Between a robot's shoulder and elbow, this link joins two reducer cases whose parallel axes lie 760 mm apart, both on its inner side. Taking the shoulder case's face as datum, that case has a Ø186 pilot 30 mm long and sixteen M10 screws on a 204 circle; the elbow case's face lies 20 mm further in, with a Ø137 pilot 23 mm long and twelve M8 on a 151 circle. A 36 mm cable conduit comes along the outer side from either end and stops in a clip under a removable cover; between these clips its 17 mm bundle runs bare, in two clips of its own and with an earth screw beside it. To set each axis's zero, a 6 mm gauge pin passes through this link into its neighbour: 141 mm from the shoulder's axis at 140°, and 96 mm from the elbow's at -67°, counted anticlockwise from the shoulder-to-elbow direction as seen from outside. Both reducers need a grease inlet; the shoulder drives with up to 3,060 N m and the elbow with 1,250, braking twists the link with 2,200 N m and a rare overrun with about 7,000, while every kilogram here loads the shoulder. The yearly number is 200, for oily press shops.

Twist is the hard load, and an open channel is poor at it. From hub to hub I make the link a closed box with 9 mm walls, and set the conduit's channel on top of it. Only a shallow pocket in the channel's floor, beside the shoulder hub, thins the wall to 6 mm. In the overrun I estimate 110 MPa, still to be tested.

A356 keeps the weight off the shoulder. Sand casting suits 200 a year and can form the closed box: its core hangs from the channel's core through two 36 mm holes, which the cover later hides.

The hubs are Ø244 and Ø170, wide enough for the screw circles. At the shoulder, 3,060 N m on a 102 mm radius is 30 kN, or 1.9 kN for each of sixteen screws, in threads 24 mm deep.

Both case faces and pilots are milled from the same side, so the axes come out parallel. From the outside I mill the cover's recess, the clip threads and a plugged grease inlet in each hub. The channel floor's joint with the flanks is hard to feed, so first castings need an X-ray.

CAD program (CadQuery, mm):

```python
"""Lower arm. The origin is on the shoulder's axis, 128 mm inward of the shoulder case's face; x runs to the elbow, and z points outward."""

import math
import cadquery as cq

ARM_L = 760
DRAFT, POCKET_DRAFT = 1.1, 2
STOCK = 3  # on cast faces that are machined
LEAD = 0.6  # lead-in chamfer of seats and spigots
ZERO_PIN = 6  # with an axis at zero, a gauge pin or key enters both of its links
PITCH = {3: 0.5, 4: 0.7, 5: 0.8, 6: 1, 8: 1.25, 10: 1.5, 12: 1.75, 16: 2}
WAYS = {"+Z": 1, "-Z": -1}


def seat(way, level, spot=(0, 0)):
    """A place on the face that looks along way, with its z pointing out."""
    return cq.Location(cq.Plane((spot[0], spot[1], level), (1, 0, 0), (0, 0, WAYS[way])))


def polar(r, angle, at=(0, 0)):
    return at[0] + r * math.cos(math.radians(angle)), at[1] + r * math.sin(math.radians(angle))


def ring(pcd, count, at=(0, 0), start=0):
    return [polar(pcd / 2, start + k * 360 / count, at) for k in range(count)]


def grid(first, second):
    return [(a, b) for a in first for b in second]


def laid(points, at=(0, 0), angle=0):
    return [(*polar(p[1], angle + 90, polar(p[0], angle, at)), *p[2:]) for p in points]


def oblong(a0, a1, b0, b1, r=0):
    return [(a0, b0, r), (a1, b0, r), (a1, b1, r), (a0, b1, r)]


def disc(d, at=(0, 0)):
    return oblong(at[0] - d / 2, at[0] + d / 2, at[1] - d / 2, at[1] + d / 2, d / 2)


def corners(points, inset=0):
    """An outline (a, b, corner radius) moved in by inset, anticlockwise: the start, middle, end and centre of each corner."""
    points = [(*p, 0)[:3] for p in points]
    if sum(p[0] * q[1] - q[0] * p[1] for p, q in zip(points, points[1:] + points[:1])) < 0:
        points = points[::-1]
    out = []
    for before, here, after in zip(points[-1:] + points[:-1], points, points[1:] + points[:1]):
        corner = cq.Vector(here[0], here[1], 0)
        u = (corner - cq.Vector(before[0], before[1], 0)).normalized()
        v = (cq.Vector(after[0], after[1], 0) - corner).normalized()
        left_u, left_v, hand = cq.Vector(-u.y, u.x, 0), cq.Vector(-v.y, v.x, 0), math.copysign(1, u.cross(v).z)
        r = max(here[2] - hand * inset, 0) * hand
        centre = corner + (left_u + left_v) * ((inset + r) / (1 + u.dot(v)))
        out.append((centre - left_u * r, centre - (left_u + left_v).normalized() * r, centre - left_v * r, centre))
    return out


def outline(points, inset=0, plane="XY", origin=(0, 0, 0)):
    bends = corners(points, inset)
    first, _, _, centre = bends[0]
    wire = cq.Workplane(plane, origin=origin)
    if all((b[3] - centre).Length < 1e-6 for b in bends):
        return wire.moveTo(centre.x, centre.y).circle((first - centre).Length)
    wire = wire.moveTo(first.x, first.y)
    for (start, middle, end, _), following in zip(bends, bends[1:] + bends[:1]):
        if (end - start).Length > 1e-6:
            wire = wire.threePointArc((middle.x, middle.y), (end.x, end.y))
        if (following[0] - end).Length > 1e-6:
            wire = wire.lineTo(following[0].x, following[0].y)
    return wire.close()


def pad(points, start, end, draft=0, edge=0, inset=0):
    """An outline extruded along z, narrowing by the draft, with its far edge rounded."""
    way = "-Z" if end < start else "+Z"
    flat = [(p[0], WAYS[way] * p[1], *p[2:]) for p in points]
    feature = outline(flat, inset).extrude(abs(end - start), taper=draft)
    if edge:
        feature = feature.faces(">Z").edges().fillet(edge)
    return feature.solids().val().moved(seat(way, start))


def turned(profile, at=(0, 0)):
    """A profile (radius, place along the axis, corner radius) revolved."""
    feature = outline(profile, plane="XZ").revolve(360, (0, 0, 0), (0, 1, 0))
    return feature.solids().val().moved(seat("+Z", 0, at))


def rod(d, start, end, at=(0, 0)):
    return cq.Workplane("XY", origin=(at[0], at[1], start)).circle(d / 2).extrude(end - start).solids().val()


def group(solids):
    """Several solids on one workplane, to be joined or cut together."""
    return cq.Workplane("XY").newObject(solids)


def lofted(rows, parting=0, wall=0, draft=DRAFT, step=20):
    """A smooth body along x through rows (x, y0, y1, z0, z1, edge radius at z0, at z1), drafted both ways from the parting."""
    rates = [[(v - u) / (b[0] - a[0]) for u, v in zip(a, b)] for a, b in zip(rows, rows[1:])]
    slopes = [rates[0], *([2 * p * q / (p + q) if p * q > 0 else 0 for p, q in zip(a, b)] for a, b in zip(rates, rates[1:])), rates[-1]]
    count, lean, sections = round((rows[-1][0] - rows[0][0]) / step), 1.3 * math.tan(math.radians(draft)), []
    for i in range(count + 1):
        x = rows[0][0] + i * (rows[-1][0] - rows[0][0]) / count
        k = min(sum(r[0] <= x for r in rows), len(rows) - 1) - 1
        h = rows[k + 1][0] - rows[k][0]
        t = (x - rows[k][0]) / h
        _, y0, y1, z0, z1, r0, r1 = ((1 + 2 * t) * (1 - t) ** 2 * a + t * (1 - t) ** 2 * h * p + t * t * (3 - 2 * t) * b + t * t * (t - 1) * h * q
                                     for a, b, p, q in zip(rows[k], rows[k + 1], slopes[k], slopes[k + 1]))
        low, high = lean * abs(parting - z0), lean * abs(z1 - parting)
        waist = z0 + 1 < parting < z1 - 1
        section = [(y0 + low, z0, r0), (y1 - low, z0, r0), *[(y1, parting)] * waist, (y1 - high, z1, r1), (y0 + high, z1, r1), *[(y0, parting)] * waist]
        sections.append(outline(section, wall, "YZ", (x, 0, 0)).val())
    return cq.Solid.makeLoft(sections)


class Holes:
    """Holes from a face. kind: drill, tap or ream; sink: a counterbore (diameter, depth), or a countersink's diameter."""

    def __init__(self, way, level, spots, d, depth, kind="drill", through=False, sink=None, pitch=0):
        self.way, self.level, self.spots = way, level, spots
        self.d, self.depth, self.kind = d, depth, kind
        self.through, self.sink = through, sink
        self.pitch = pitch  # if not coarse

    def lead(self):
        return self.pitch or PITCH[self.d]

    def drilled(self):
        """The drill's diameter, and its depth to the shoulder."""
        if self.kind == "tap":
            return round(self.d - self.lead() + 0.01, 1), self.depth + (0.5 if self.through else 2 * self.lead())
        if self.kind == "ream":
            return self.d - 0.2, self.depth + 0.5
        return self.d, self.depth + 0.5 * self.through

    def solids(self):
        r, (drill, deep) = self.d / 2, self.drilled()
        mouth = [(r, 0)]
        if isinstance(self.sink, tuple):
            mouth = [(r, -self.sink[1]), (self.sink[0] / 2, -self.sink[1]), (self.sink[0] / 2, 0)]
        elif self.sink:
            mouth = [(r, r - self.sink / 2), (self.sink / 2, 0)]
        pilot = [(drill / 2, -deep), (drill / 2, -self.depth)] * (drill < self.d)
        floor = [(0, -deep), (r, -deep)] if self.through else [(0, -deep - 0.3 * drill), *pilot, (r, -self.depth)]
        hole = turned([*floor, *mouth, (0, 0)])
        return [hole.moved(seat(self.way, self.level, spot)) for spot in self.spots]


class Bore:
    """A bored or circled recess. rough: the hole that is there before; a fit is H7 and has a lead-in."""

    def __init__(self, way, level, at, d, depth, rough=0, fit=True):
        self.way, self.level, self.at = way, level, at
        self.d, self.depth, self.rough, self.fit = d, depth, rough, fit

    def solids(self):
        r = self.d / 2
        mouth = [(r, -LEAD), (r + LEAD, 0)] if self.fit else [(r, 0)]
        return [turned([(0, -self.depth), (r, -self.depth), *mouth, (0, 0)]).moved(seat(self.way, self.level, self.at))]


class Flat:
    """A milled face: what stands over level inside the outline comes off."""

    def __init__(self, way, level, points, stock=STOCK):
        self.way, self.level, self.points, self.stock = way, level, points, stock

    def solids(self):
        return [pad(self.points, self.level, self.level + WAYS[self.way] * (self.stock + 0.5))]


def cutters(features):
    return [solid for feature in features.values() for solid in feature.solids()]


class Cycloid:
    """Two-stage cycloidal reducer: the carrier's face is z = 0, and the case's flange lies between two heights."""

    def __init__(self, size, ratio, od, pilot, carrier, length, flange, case_bolts, carrier_bolts, shaft, kg):
        self.size = size  # rated torque, in tens of N m
        self.ratio = ratio
        self.od = od
        self.pilot = pilot
        self.carrier = carrier
        self.length = length
        self.flange = flange
        self.case_bolts = case_bolts  # thread, count, pitch circle
        self.carrier_bolts = carrier_bolts
        self.shaft = shaft
        self.kg = kg


RV2 = Cycloid(125, 144, 221, 186, 160, 80, (26, 50), (10, 16, 204), (12, 12, 128), 36, 13.9)
RV3 = Cycloid(50, 125, 165, 137, 112, 65, (20, 42), (8, 12, 151), (10, 9, 86), 36, 6.5)
CONDUIT_D = 36


def circle_of(bolts, at=(0, 0), start=0):
    return ring(bolts[2], bolts[1], at, start)


def clip_reach(d):
    """From a P-clip's screw to the middle of its loop."""
    return d / 2 + 10


ARM_BUNDLE_D = 17
J2_CARRIER_T = 78
J2_ZERO = (141, 140)
ARM_PARTING, ARM_FACE, ARM_WALL, ARM_COVER_T = 152, 208, 18, 4.76
J2_CASE_T, J3_CASE_T = J2_CARRIER_T + RV2.flange[1], 108
J3_AT = (ARM_L, 0)
LOW_HUB, TOP_HUB = (122, 175), (85, 168)  # radius, outer face
ARM_ROWS = [(24, -114, 114, 135, 172, 14, 9), (60, -103, 109, 133, 183, 15, 9), (92, -90, 103, 131, 190, 16, 9), (145, -68, 96, 129, 199, 16, 9),
            (200, -50, 98, 119, 205, 17, 9), (255, -35, 100, 108, 208, 20, 9), (330, -26, 101, 84, 208, 22, 9), (380, -26, 102, 80, 208, 22, 9),
            (520, -28, 104, 80, 208, 22, 9), (565, -30, 100, 82, 208, 22, 9), (615, -36, 92, 98, 200, 22, 9), (674, -51, 83, 112, 186, 22, 9),
            (710, -66, 80, 113, 176, 22, 9), (744, -76, 78, 114, 165, 22, 9)]
BOX_WALL, CHANNEL_FLOOR, CORE_HOLES, CORE_HOLE_D = 9, (170, 160), grid((346, 464), [38]), 36  # the floor by the low hub, and from the cover on
ARM_RELIEFS = [([(130, -90, 24), (228, -90, 24), (228, 73, 24), (130, 73, 24)], 103, 126), ([(556, 8, 24), (690, -38, 24), (720, 130, 24), (590, 130, 24)], 79, 102)]  # outline, top, floor
RELIEF_PADS = [laid(oblong(-16, 24, -7, 7, 7), (176, -9)), laid(oblong(-24, 14, -7, 7, 7), (611, 49), -15)]
USER_BOSSES = {(478, -3): 76, (487, 81): 76, (265, -13): 103, (254, 84): 106}
ARM_POCKET, POCKET_FLOOR, POCKET_BOSS = oblong(126, 240, -16, 79, 16), 167, disc(46, (150, -16))  # in the channel, between the low hub and the cover
J3_ZERO = (96, -67)  # radius and direction
ARM_COVER = [(256, -15, 9), (546, -13, 9), (556, 88, 9), (256, 88, 9)]
ARM_COVER_SCREWS = grid((312, 405, 498), (-4, 79))
ARM_CLIP_Z, CONDUIT_Y = CHANNEL_FLOOR[1] + 2, 26
ARM_CLIPS = [(x, CONDUIT_Y + clip_reach(CONDUIT_D)) for x in (280, 530)]
BUNDLE_CLIPS, BUNDLE_CLIP_Z, ARM_EARTH = [(x, CONDUIT_Y + clip_reach(ARM_BUNDLE_D)) for x in (312, 498)], ARM_CLIP_Z + (CONDUIT_D - ARM_BUNDLE_D) / 2, (405, 57)
LOWER_ARM_CUTS = {
    "J2 face": Flat("-Z", J2_CASE_T, disc(2 * LOW_HUB[0] + 2)),
    "J3 face": Flat("-Z", J3_CASE_T, disc(2 * TOP_HUB[0] + 2, J3_AT)),
    "J2 pilot": Bore("-Z", J2_CASE_T, (0, 0), RV2.pilot, 32, 176),
    "J3 pilot": Bore("-Z", J3_CASE_T, J3_AT, RV3.pilot, 24, 125),
    "J2 threads": Holes("-Z", J2_CASE_T, circle_of(RV2.case_bolts), 10, 24, "tap"),
    "J3 threads": Holes("-Z", J3_CASE_T, circle_of(RV3.case_bolts, J3_AT), 8, 16, "tap"),
    "cover recess": Flat("+Z", ARM_FACE - ARM_COVER_T, ARM_COVER, ARM_COVER_T),
    "cover threads": Holes("+Z", ARM_FACE - ARM_COVER_T, ARM_COVER_SCREWS, 4, 11, "tap"),
    "clip threads": Holes("+Z", ARM_CLIP_Z, ARM_CLIPS, 5, BOX_WALL + 2, "tap", True),
    "bundle clip threads": Holes("+Z", BUNDLE_CLIP_Z, BUNDLE_CLIPS, 5, 12, "tap"),
    "earth thread": Holes("+Z", ARM_CLIP_Z, [ARM_EARTH], 5, BOX_WALL + 2, "tap", True),
    "J2 grease inlet": Holes("+Z", LOW_HUB[1], [(-26, 55)], 10, 12, "tap", True, (18, 3), 1),  # old grease leaves on the carriers' side
    "J3 grease inlet": Holes("+Z", TOP_HUB[1], [(802, 4)], 10, 12, "tap", True, (18, 3), 1),
    "J2 zero hole": Holes("-Z", ARM_PARTING - 20, [polar(*J2_ZERO)], ZERO_PIN, 24, "ream", True),
    "J3 zero hole": Holes("-Z", ARM_PARTING - 30, [polar(*J3_ZERO, J3_AT)], ZERO_PIN, 34, "ream", True),
}
ARM_HUBS = [((0, 0), LOW_HUB, J2_CASE_T, RV2), (J3_AT, TOP_HUB, J3_CASE_T, RV3)]


def channel_floor(x):
    return CHANNEL_FLOOR[x > ARM_COVER[0][0] - 10]


def arm_channel():
    rows = [(x, y0 + ARM_WALL, y1 - ARM_WALL, channel_floor(x), 225, 8, 3) for x, y0, y1, *_ in ARM_ROWS]
    body = lofted([(ARM_ROWS[0][0] - 8, *rows[0][1:]), *rows[1:-1], (ARM_ROWS[-1][0] + 8, *rows[-1][1:])], 225, draft=1.4)
    return (
        cq.Workplane(obj=body)
        .cut(group([pad(oblong(222, ARM_COVER[0][0], *across), 155, 202) for across in ((-40, CONDUIT_Y - 24), (CONDUIT_Y + 24, 100))]))  # cross wall at the cover's end
        .union(group([pad(ARM_POCKET, 215, POCKET_FLOOR, edge=2)]))
        .cut(group([pad(POCKET_BOSS, POCKET_FLOOR - 1, LOW_HUB[1], draft=POCKET_DRAFT, edge=2)]))
    )


def arm_reliefs(wall=0):
    """The mitred hollows in the inner face, next to each hub."""
    return [pad(points, top + wall, floor + wall, draft=45, inset=-0.4 * wall) for points, top, floor in ARM_RELIEFS]


def box_core(prints=1):
    rows = [(x, y0, y1, z0, channel_floor(x), r0, 14) for x, y0, y1, z0, _, r0, _ in ARM_ROWS[2:-1]]
    return (
        cq.Workplane(obj=lofted(rows, 175, BOX_WALL, step=22))
        .cut(group([*arm_reliefs(BOX_WALL), *(rod(2 * r, 60, 200, at) for at, (r, _), *_ in ARM_HUBS)]))
        .union(group([rod(CORE_HOLE_D, 140, CHANNEL_FLOOR[1] + prints, spot) for spot in CORE_HOLES]))
    )


def arm_bosses():
    """Both hubs, and what stands in the channel: the bosses of the clips and of the cover's screws."""
    hubs = [turned([(0, case - STOCK), (r - 1, case - STOCK), (r, ARM_PARTING), (r - 0.5, face, 14), (0, face)], at) for at, (r, face), case, _ in ARM_HUBS]
    scallops = [pad(disc(100, polar(148, angle)), LOW_HUB[1] + 1, LOW_HUB[1] - 9, draft=30) for angle in (86, 177, -92)]  # scallops in the rim
    hubs[0] = cq.Workplane(obj=hubs[0]).cut(group(scallops)).solids().val()
    foot = CHANNEL_FLOOR[1] - 3
    seats = [pad(disc(20, spot), foot, top, draft=POCKET_DRAFT) for spots, top in (([*ARM_CLIPS, ARM_EARTH], ARM_CLIP_Z), (BUNDLE_CLIPS, BUNDLE_CLIP_Z)) for spot in spots]
    posts = [pad(oblong(x - 9, x + 9, y - (13 if y < 0 else 9), y + (9 if y < 0 else 14), 4), foot, ARM_FACE - 2, draft=DRAFT) for x, y in ARM_COVER_SCREWS]
    return hubs + seats + posts


def hub_cores(prints=1):
    return [turned([(0, case - STOCK - prints), (u.pilot / 2 - 3 - prints / 10, case - STOCK - prints), (u.pilot / 2 - 3, case - 2), (u.pilot / 2 - 5, face - 12, 3), (0, face - 12)], at)
            for at, (_, face), case, u in ARM_HUBS]


def lower_arm_shell():
    lugs = [(laid(oblong(76, 90, -9, 9, 3), J3_AT, angle), 22) for angle in (-15, 71)]
    lugs += [(laid(oblong(r - 26, r + 8, -8, 8, 7), at, angle), h) for at, (r, angle), h in (((0, 0), J2_ZERO, 20), (J3_AT, J3_ZERO, 30))]
    return (
        cq.Workplane(obj=lofted(ARM_ROWS, ARM_PARTING))
        .cut(arm_channel())
        .cut(group(arm_reliefs()))
        .union(group(arm_bosses()))
        .union(group([pad(points, floor + 2, floor - 4, draft=POCKET_DRAFT, edge=1.5) for points, (*_, floor) in zip(RELIEF_PADS, ARM_RELIEFS)]))
        .union(group([pad(disc(20, spot), z + 16, z, draft=POCKET_DRAFT, edge=2) for spot, z in USER_BOSSES.items()]))  # bosses for a user's bracket
        .union(group([pad(oblong(363, 383, 3, 73, 9), 84, 78, draft=POCKET_DRAFT, edge=1)]))  # pad for the casting's number
        .union(group([pad(points, ARM_PARTING, ARM_PARTING + z, draft=POCKET_DRAFT) for points, h in lugs for z in (4, -h)]))
    )


shell = lower_arm_shell()
core = [*box_core().solids().vals(), *hub_cores()]
features = LOWER_ARM_CUTS

casting = shell.cut(group(core)).cut(group(cutters(features)))

result = casting
```
